We need 150 of these a year, five for each wire saw. The part closes the front of a bearing housing, where the shaft comes out toward a wire roller or spool.

- Datum: the housing's front face. Its bore is 95 mm, and the outer ring of a tapered roller bearing lies 5 mm inside. The part must hold that ring back against its shoulder.
- The housing has six M6 threads, 11 mm deep, on 110 mm. One of them is at the lowest point.
- The shaft is 70 mm and turns at up to 2,750 rpm.
- The part carries a bought lip seal, 70 x 85 x 8 mm.
- The roller or spool turns 17 mm in front of the datum.
- Water-based coolant full of grit splashes on the front. None may reach the bearing, along the shaft or round the housing's bore.
- It carries no wire load.

One ring has to clamp a bearing and keep grit from it. It is turned from 303 stainless, as coolant splashes on it. Spigot, seal seat and grooves are cut in one chucking, so they run true to each other.

The spigot is 5.1 mm long and the bearing lies 5 mm deep. The flange therefore stays 0.1 mm off the housing, and the six screws press on the bearing ring. An O-ring of 1.5 mm cord seals the spigot, in a groove that leaves it 1.2 mm.

Coolant first meets a gap of 0.5 mm round the shaft. What creeps through runs round a gutter, 82 mm across and 5 mm wide, and leaves by a 4 mm drain before it reaches the lip seal. The drain sits 15° from the lowest point, since a screw is there.

The screw heads are sunk. The front ends 14 mm from the datum, 3 mm short of the roller.

The model, in OpenSCAD:

```openscad
// Spindle gland. What creeps through its narrow gap runs round a gutter and drains below, short of the lip seal.
// The housing's front face, the brief's datum, lies at z = 15. The roller or spool is toward +z, and the lowest point toward -y.

$fn = 192;
eps = 0.01;

FLANGE_T = 15;
GLAND_D = 126;
GLAND_T = 14;
GLAND_PCD = 110;
NOSE_PAIR = -13;
CONE_D = 70;
SPINDLE_SEAL = [70, 85, 8];  // bore, outside, width
SEAL_AT = 12;
GLAND_GAP = 0.1;  // the gland bears on the bearing, and its flange stays clear
GLAND_RING = 92.6;
GLAND_GROOVE = [11.5, 13.5];
GLAND_GUTTER = [82, [21.5, 26.5]];  // root diameter, span in z
GLAND_DRAIN = [4, 255];  // diameter, angle
B7012_OUTSIDE = 95;
B32012_WIDE = 23;
CLEAR = 6.6;  // M6
COUNTERBORE = [11, 6.5];  // diameter, depth

top = FLANGE_T + GLAND_T;
under = FLANGE_T + GLAND_GAP;
spigot = NOSE_PAIR + B32012_WIDE;
fit = B7012_OUTSIDE - 0.1;
seal = SPINDLE_SEAL[1];
wide = SPINDLE_SEAL[2];

// Revolves an outline of [diameter, z] about z.
module turned(profile) {
    rotate_extrude()
        polygon([for (p = profile) [p[0] / 2, p[1]]]);
}

module groove(root, crest, span) {
    turned([[root, span[0]], [crest, span[0]], [crest, span[1]], [root, span[1]]]);
}

// Clearance hole from the face "head" down to the face "far", counterbored for a cap screw.
module screw_hole(head, far) {
    translate([0, 0, far])
        cylinder(d = CLEAR, h = head - far + eps);
    translate([0, 0, head - COUNTERBORE[1]])
        cylinder(d = COUNTERBORE[0], h = COUNTERBORE[1] + eps);
}

module drain() {
    inner = GLAND_GUTTER[0] / 2 - 1;
    rotate([0, 0, GLAND_DRAIN[1]])
        translate([inner, 0, (GLAND_GUTTER[1][0] + GLAND_GUTTER[1][1]) / 2])
            rotate([0, 90, 0])
                cylinder(d = GLAND_DRAIN[0], h = GLAND_D / 2 - inner + eps);
}

module gland() {
    difference() {
        turned([
            [seal, spigot + 1], [seal + 1, spigot],
            [fit - 1, spigot], [fit, spigot + 0.5], [fit, under],
            [GLAND_D, under], [GLAND_D, top - 1], [GLAND_D - 2, top],
            [CONE_D + 1, top], [CONE_D + 1, SEAL_AT + wide], [seal, SEAL_AT + wide]
        ]);
        groove(GLAND_RING, B7012_OUTSIDE, GLAND_GROOVE);
        groove(GLAND_GUTTER[0], CONE_D, GLAND_GUTTER[1]);
        drain();
        for (k = [0:5])
            rotate([0, 0, 30 + 60 * k])
                translate([GLAND_PCD / 2, 0, 0])
                    screw_hole(top, FLANGE_T);
    }
}

gland();
```
